Between the last two shafts of a small track drive sits one free-running gear. It bridges the distance and passes the torque on.

- Mates: 28 teeth at 33.75 mm on one side, 17 teeth at 25.5 mm on the other, all in one line; module 1.5, 20 degrees, 8 mm wide.
- It turns on a fixed 8 mm pin, with a lined bush 8 x 10 x 8 pressed into it.
- The gear room is 9 mm deep.
- Tooth force: 667 N rated and 950 N peak at each mesh, in both directions.
- About 89 rpm, in EP grease, sealed from water.
- Needed: 36 a year.

The centres leave one answer for the teeth: 17 at module 1.5. What remains open is whether 8 mm of face can bear the load.

Against the other 17-tooth gear the flank pressure is about 190 x 2.49 x √(667 / (8 x 25.5) x 2) = 1,210 MPa. Through-hardened 42CrMo4 bears about 940 MPa for long, and the room allows no wider face. So the gear is 20MnCr5, hobbed and carburised 0.3 mm deep to about 60 HRC, which bears about 1,500 MPa.

The roots are bent both ways in every turn. At the peak they see 950 / (8 x 1.5 x 0.3) = 264 MPa, well within a carburised tooth.

The bore is 10 mm, ground after hardening so that the bush fits in spite of distortion, with a lead-in at one end. Both meshes push the same way, so the bush carries 1,900 / (8 x 8) = 30 MPa. Between bore and tooth roots 5.9 mm of metal remains.

CAD program (CadQuery, mm):

```python
"""Idle gear."""

import math
import cadquery as cq

LEAD_IN = 0.5  # chamfer of seats and shaft ends
SPUR_M = 1.5
SPUR_W = 8
PINION_TEETH = 17
BACKLASH = 0.1


def polar(r, degrees):
    return r * math.cos(math.radians(degrees)), r * math.sin(math.radians(degrees))


def involute(module, teeth, backlash=BACKLASH):
    """A hobbed gear's outline, 20 degrees, with a tooth on +x."""
    angle, pitch = math.radians(20), module * teeth / 2
    base, root, tip = pitch * math.cos(angle), pitch - 1.25 * module, pitch + module
    inv = lambda a: math.tan(a) - a
    half = lambda r: math.degrees((module * math.pi / 2 - backlash) / (2 * pitch) + inv(angle) - inv(math.acos(base / r)))
    corner = module * (math.pi / 4 - 1.25 * math.tan(angle)) + backlash / 2  # half the width of the hob's tip
    swept = lambda r: 180 / teeth - math.degrees(math.acos(root / r) - (math.sqrt(r * r - root * root) - corner) / pitch)
    foot, low = swept(root), max(base + 0.02, root + 0.4 * module)
    neck, middle = (2 * root + low) / 3, (low + tip) / 2

    profile = cq.Workplane("XY").moveTo(*polar(root, -foot))
    for k in range(teeth):
        a = 360 * k / teeth
        profile = (
            profile
            .threePointArc(polar(neck, a - swept(neck)), polar(low, a - half(low)))
            .threePointArc(polar(middle, a - half(middle)), polar(tip, a - half(tip)))
            .threePointArc(polar(tip, a), polar(tip, a + half(tip)))
            .threePointArc(polar(middle, a + half(middle)), polar(low, a + half(low)))
            .threePointArc(polar(neck, a + swept(neck)), polar(root, a + foot))
        )
        if k < teeth - 1:
            profile = profile.lineTo(*polar(root, a + 360 / teeth - foot))
    return profile.close()


def bushed_gear(teeth):
    return (
        involute(SPUR_M, teeth)
        .extrude(SPUR_W)
        .copyWorkplane(cq.Workplane("XY", origin=(0, 0, SPUR_W)))
        .pushPoints([(0, 0)])
        .cskHole(10, 10 + 2 * LEAD_IN, 90)
    )


result = bushed_gear(PINION_TEETH)
```
